- Carries the pivot of a hand lever that locks the battery into an underwater vehicle; one stands at each side.
- Datum: the pivot's axis, level, 18 mm above the frame plate. Distances fore and aft count from it.
- The plate has 5.5 mm holes 60 mm aft and 49 mm forward, and a 12 mm slot between them, from 53 aft to 38 forward.
- A cam 10 mm thick turns on an 8 mm pin and reaches down through that slot. Rubber rings on both its faces, 24 mm across, must rub on this part to hold the lever where it is left.
- The cam must stop when its prong points 43 degrees aft of straight down. The prong's aft edge is 14 mm from its centre line.
- Leaning on the open lever puts 38 N m on each side.
- Sea spray and immersion.
- 20 a year.

The cam needs support on both sides, so the bracket is a block with a slot: 6061-T6, 126 x 30 mm, milled and hard anodised, since the rings rub on it.

The slot is 11 mm wide, leaving 0.5 mm beside each face of the cam, and walls of 9.5 mm. The block is 26 mm high, but rises to 32 round the pivot. Without that, the top of the rubbing rings, 30 mm above the plate, would run off the wall.

A 6 mm reamed cross hole, 30 mm aft of the pivot and 7 below it, takes a stop pin. The cam meets that pin 26 mm from the pivot, so 38 N m becomes about 1.5 kN. On 6 x 19 mm of wall that is 13 MPa. Two M5 threads in the foot hold the bracket from below.

CAD program (build123d, mm):

```python
"""Lever bracket. x points forward from the pivot's axis, z up from the frame plate, so the axis lies at z = 18."""

import math
from collections import namedtuple
from build123d import *

GAP, PLATE = 28, 4  # the frame plate's underside, counted from the vehicle's middle as PIVOT_Z is, and its thickness
TOP = GAP + PLATE
TRUNNION_X = -230
PIVOT_X = -245
PIVOT_Z = 50
PIVOT_D = 8
LEVER_OPEN = 60
CAM_T = 10
CAM_PLAY = 0.5
CAM_R = 14
FORK_ANGLE = math.degrees(math.atan2(TRUNNION_X - PIVOT_X, PIVOT_Z))
CLEVIS_X, CLEVIS_W, CLEVIS_H, CLEVIS_HUB, CLEVIS_SLOT, CLEVIS_SCREWS = (-67, 59), 30, 26, 32, (-53, 38), (-60, 49)
STOP_D, STOP_REACH = 6, 26
LAMP_THREAD = 27
PITCH = {2.5: 0.45, 3: 0.5, 4: 0.7, 5: 0.8, 6: 1, 8: 1.25, 10: 1.5, 16: 2, 20: 2.5, LAMP_THREAD: 1}
X, Y, Z = Vector(1, 0, 0), Vector(0, 1, 0), Vector(0, 0, 1)


def polar(r, angle, z=0):
    return Vector(r * math.cos(math.radians(angle)), r * math.sin(math.radians(angle)), z)


def rounded(points, radii):
    """A polygon with its corners rounded, by one radius or by one each."""
    with BuildSketch(mode=Mode.PRIVATE) as sketch:
        Polygon(*[tuple(p)[:2] for p in points], align=None)
        for point, radius in zip(points, radii if isinstance(radii, list) else [radii] * len(points)):
            if radius:
                fillet(sketch.vertices().sort_by_distance((*tuple(point)[:2], 0))[0], radius)
    face = sketch.face()
    return face if face.normal_at().Z > 0 else -face


def turned(*profile):
    """The solid that an outline of (radius, z) gives about the z axis."""
    return Solid.revolve(Plane.XZ * Face(Wire.make_polygon(profile)), 360, Axis.Z)


Bore = namedtuple("Bore", "at way d depth kind sink", defaults=("drill", 0))


def drilled_size(bore):
    """Diameter and depth of the drill that starts the hole."""
    if "tap" in bore.kind:
        return round(bore.d - PITCH[bore.d], 2), bore.depth + 3 * PITCH[bore.d]
    return (round(bore.d - 0.2, 1), bore.depth + (0.5 if bore.kind == "ream" else 1)) if "ream" in bore.kind else (bore.d, bore.depth)


def cutters(bores):
    solids = []
    for bore in bores:
        (core, deep), r = drilled_size(bore), bore.d / 2
        mouth = [(bore.sink / 2, -1), (bore.sink / 2, 0), (r, bore.sink / 2 - r)] if bore.sink else [(r, -1)]
        end = [(0, bore.depth)] if bore.kind == "flat" else [(core / 2, bore.depth)] * (core < bore.d) + [(core / 2, deep)] * (deep > bore.depth) + [(0, deep + 0.3 * core)]
        solids.append(Plane(bore.at, z_dir=bore.way) * turned((0, -1), *mouth, (r, bore.depth), *end))
    return solids


STOP_AT = polar(STOP_REACH, FORK_ANGLE - LEVER_OPEN - 90) + polar(CAM_R + STOP_D / 2, FORK_ANGLE - LEVER_OPEN + 180)
CLEVIS_PIN_BORES = [Bore(Vector(p.X, CLEVIS_W / 2, PIVOT_Z - TOP + p.Y), -Y, d, CLEVIS_W, "through ream") for p, d in ((Vector(0, 0), PIVOT_D), (STOP_AT, STOP_D))]
CLEVIS_FOOT_BORES = [Bore(X * x, Z, 5, 12, "tap") for x in CLEVIS_SCREWS]


def clevis_slot():
    half = CAM_T / 2 + CAM_PLAY
    return rounded([(CLEVIS_SLOT[0], -half), (CLEVIS_SLOT[1], -half), (CLEVIS_SLOT[1], half), (CLEVIS_SLOT[0], half)], 4.5)


def clevis_side():
    """Raised round the pivot, where the friction rings rub."""
    aft, fore = CLEVIS_X
    return Plane.XZ * rounded([(aft, 0), (fore, 0), (fore, CLEVIS_H), (20, CLEVIS_H), (9, CLEVIS_HUB), (-9, CLEVIS_HUB), (-20, CLEVIS_H), (aft, CLEVIS_H)], [0, 0, 2, 8, 8, 8, 8, 2])


with BuildPart() as part:
    extrude(clevis_side(), CLEVIS_W / 2, both=True)
    extrude(clevis_slot(), CLEVIS_HUB, mode=Mode.SUBTRACT)
    add(cutters(CLEVIS_PIN_BORES + CLEVIS_FOOT_BORES), mode=Mode.SUBTRACT)

result = part.part
```
